Gas bubbles through acidic liquid in channels that are open at the front of a block. This part closes them, and the technician watches the liquid through it. 150 a year.

From the block's lower left corner, seen from the front, in mm:

- The block is olive-grey acrylic, not clear, 95 wide and 124 high. Its upper left corner is cut away, 25 wide and 20 high, with a 3.5 radius inside, to make room for a tube fitting.
- Two M4 thumb screws pass through block and cover at x 83, y 16 and 114. They are 25 long, and the block takes 15 of that; a sheet and nut behind need at least 3.5.
- The widest straight channel is 17 across. The narrowest land at the edge is 6.
- Gas pressure is 0.3 bar at most. Nothing may leak.

The liquid has to be seen and the joint must not leak, so the cover is made of the block's own material, acrylic, but in clear sheet. It can then be bonded over the whole face, with no gasket to age in acid, and both pieces expand alike.

It is a flat sheet, laser cut to the block's outline, including the cut corner and its 3.5 mm radius, so the edges finish flush and the fitting keeps its room. All channels stay in the block; a plain cover needs no exact register when it is bonded. The two screw holes are 4.5 mm.

The thickness is 5 mm. Over the 17 mm channel, 0.03 MPa gives 0.03 x 17² / (2 x 5²) = 0.17 MPa, so pressure hardly counts and the sheet is stiff enough to press evenly while bonding. With the block it makes 20 mm, which leaves 5 mm of screw for the nut behind.

CAD program (OpenSCAD, mm):

```openscad
// Separator cover.

$fn = 96;

eps = 0.01;

CLEAR_4 = 4.5;
SEPARATOR_W = 95;
SEPARATOR_H = 124;
SEPARATOR_NOTCH = [25, 104];
SEPARATOR_NOTCH_R = 3.5;
SEPARATOR_COVER_T = 5;
SEPARATOR_HOLES = [[83, 16], [83, 114]];

// Runs past the plate's edges, so that only its inner corner rounds the plate.
module separator_notch() {
    over = 2 * SEPARATOR_NOTCH_R;
    offset(r = SEPARATOR_NOTCH_R)
        offset(delta = -SEPARATOR_NOTCH_R)
            translate([-over, SEPARATOR_NOTCH[1]])
                square([SEPARATOR_NOTCH[0] + over,
                        SEPARATOR_H - SEPARATOR_NOTCH[1] + over]);
}

module separator_outline() {
    difference() {
        square([SEPARATOR_W, SEPARATOR_H]);
        separator_notch();
        for (p = SEPARATOR_HOLES)
            translate(p)
                circle(d = CLEAR_4);
    }
}

linear_extrude(height = SEPARATOR_COVER_T)
    separator_outline();
```
